The insulating plug at the rear of a slide-in 96 V battery module; it also holds the module's fuse. Datum: middle of the plug's mouth.

- Blades: two, 10 × 0.8 mm, upright, 14 above and below the middle, tips 22 deep. They carry 31 A, up to 218 V to earth.
- The IEC 60529 test finger must not touch them.
- Mating half: two noses, 9.3 wide, 51.8 high over both with a 9.5 gap, entering 38.5 deep. It floats 2.8 each way and needs centring.
- Module wall: 2.5 thick, leaning 1°, its rear face 3.3 in front of the mouth at mid-height, with a notch open at the top, 15.2 wide at its sill 29 below the middle, each side leaning out 3°. The wall's top is 32 above.
- Fuse: 14.3 × 51, lying along the module, centred 80 in front of the mouth, 7.35 to one side and 3.2 up. It is pressed into spring clips from above; the front clip's strap is screwed on, by a 2.9 × 9.5 tapping screw 85 in front of the mouth and 24 up.
- Mating push up to 100 N; 0 to 40 °C.
- 36,000 a year.

Touch protection sets the inside. Each blade gets its own pocket, 40 deep, 9.6 wide at the floor and 10.4 near the mouth through draft. A 12 mm finger wedges before it reaches a tip 22 deep; I'll confirm that with the test finger. A wall, 3 mm thick at the floor, parts the poles, and a 45° flare, 2.75 deep, gathers the noses.

The plug drops into the notch between two flanges. Their gap is 3.8 rather than 2.5, because the wall leans about 1.1 mm over their height. A rib centres the plug in the notch's wider top.

The fuse's clips would bend their straps when it is pressed in, so a ledge runs under them from the plug's back, 66 long, with a wall behind. The ledge also keeps the fuse apart from the lower pole. A boss takes the strap's screw. The blades snap through slots in the 3 mm floor.

Thirty-six thousand a year pay for a mould with a slide for the pockets. Glass-filled, flame-retardant PBT stays stiff round the blades.

CAD program (CadQuery, mm):

```python
"""Unit plug. Shrouds each blade deep in a pocket of its own, too narrow for a finger; their mouth is y = 0.
Behind it a base bears both fuse clips while the fuse is pressed in, and walls them off from the minus strap."""

import cadquery as cq

TRAY_H = 160
WALL = 2.5
DRAFT = 0.6
STRAP_T = 0.8
STRAP_W = 10
PLUG_Y = 704.5
PLUG_Z = 128
FUSE_D = 14.3
FUSE_Y = 624.5
FUSE_DROP = 16
FUSE_CLIPS = 19
FUSE_GRIP = 0.2
BLADE_PITCH = 28
SLOT_PLAY = 0.1
CLIP_Z = PLUG_Z + (BLADE_PITCH + STRAP_W) / 2
PLUG_W, PLUG_H, PLUG_L, POCKET_D, POCKET_WALL, POCKET_FLARE, PLUG_FLANGES = 15, 58, 43, 40, 3, 2.75, 6.3
FUSE_BASE_L, FUSE_BASE_W = 66, 13  # a ledge moulded on the plug
STRAP_SCREW, STRAP_BOSS_D, STRAP_BOSS_L = 14, 6.5, 11  # behind the front fuse clip and above the fuse, a screw holds its strap on the plug
ROOT_R = 0.6  # inside corners of the mouldings
NOSE_W = 9.5
NOSE_H = 52


def across(x, y=0, z=0):
    """Sketch in y, z; extrudes to the right."""
    return cq.Workplane("YZ", origin=(x, y, z))


def span(x, u0, u1, v0, v1):
    """A rectangle across x, by its limits."""
    return across(x, (u0 + u1) / 2, (v0 + v1) / 2).rect(abs(u1 - u0), abs(v1 - v0))


back, top = (STRAP_T + SLOT_PLAY) / 2, CLIP_Z - PLUG_Z
ledge = top - FUSE_DROP - FUSE_D / 2 - STRAP_T + FUSE_GRIP
# on the plug, under the fuse strap's screw
seat_y, seat_z = FUSE_Y - FUSE_CLIPS + STRAP_SCREW - PLUG_Y, BLADE_PITCH / 2 + STRAP_W

plug = span(0, -PLUG_L, -1, -PLUG_H / 2, PLUG_H / 2).extrude(PLUG_W / 2, both=True, taper=1)
for y in (0, -PLUG_FLANGES):  # a flange on each side of the tray's wall
    plug = plug.union(
        span(0, y - WALL, y, PLUG_Z - TRAY_H, TRAY_H - PLUG_Z).extrude(PLUG_W / 2 + 4, both=True, taper=1)
    )
# a rib between them centres the plug in the notch's mouth
plug = plug.union(
    span(0, -PLUG_FLANGES - 1, 1 - WALL, PLUG_H / 2 - 4.5, PLUG_H / 2 - 3).extrude(PLUG_W / 2 + 2.8, both=True, taper=1)
)
# the fuse base: a wall behind the clips, a ledge under them
plug = (
    plug.union(span(back, -PLUG_L - FUSE_BASE_L, 1 - PLUG_L, ledge - WALL, top).extrude(WALL, taper=1))
    .union(across(back, seat_y, top).rect(STRAP_W, 2 * STRAP_W).extrude(WALL, taper=1))
    .union(span(back, -PLUG_L - FUSE_BASE_L, 1 - PLUG_L, ledge - WALL, ledge).extrude(-FUSE_BASE_W, taper=1))
    .edges(cq.selectors.NearestToPointSelector((back, -PLUG_L - FUSE_BASE_L / 2, ledge)))
    .fillet(2 * ROOT_R)
)
# boss and pilot hole for the fuse strap's screw
plug = (
    plug.union(
        across(back + WALL, seat_y, seat_z).circle(STRAP_BOSS_D / 2).extrude(STRAP_BOSS_L - WALL, taper=1)
    )
    .edges(cq.selectors.NearestToPointSelector((back + WALL, seat_y, seat_z)))
    .fillet(ROOT_R)
    .cut(across(back, seat_y, seat_z).circle(2.3 / 2).extrude(STRAP_BOSS_L - 1.5, taper=DRAFT))
)

pocket_outline = (
    cq.Sketch()
    .rarray((NOSE_H + SLOT_PLAY + POCKET_WALL) / 2, 1, 2, 1)
    .rect((NOSE_H + SLOT_PLAY - POCKET_WALL) / 2, NOSE_W + SLOT_PLAY)
    .reset()
    .vertices()
    .fillet(ROOT_R)
)
pockets = (
    cq.Workplane("ZX", origin=(0, -POCKET_D, 0))
    .placeSketch(pocket_outline)
    .extrude(POCKET_D, taper=-DRAFT)
    .faces("<Y")
    .edges()
    .fillet(ROOT_R - 0.1)
)
# lead-in
lead_in = (
    cq.Workplane("XZ")
    .rect(NOSE_W + 2 * POCKET_FLARE, NOSE_H + 2 * POCKET_FLARE)
    .extrude(POCKET_FLARE, taper=45)
)
# the blades snap through the floor
slots = (
    cq.Workplane("XZ", origin=(0, -POCKET_D, 0))
    .rarray(1, BLADE_PITCH, 1, 2)
    .rect(STRAP_T + SLOT_PLAY, STRAP_W + SLOT_PLAY)
    .extrude(PLUG_L - POCKET_D)
)

result = plug.cut(pockets).cut(lead_in).cut(slots)
```
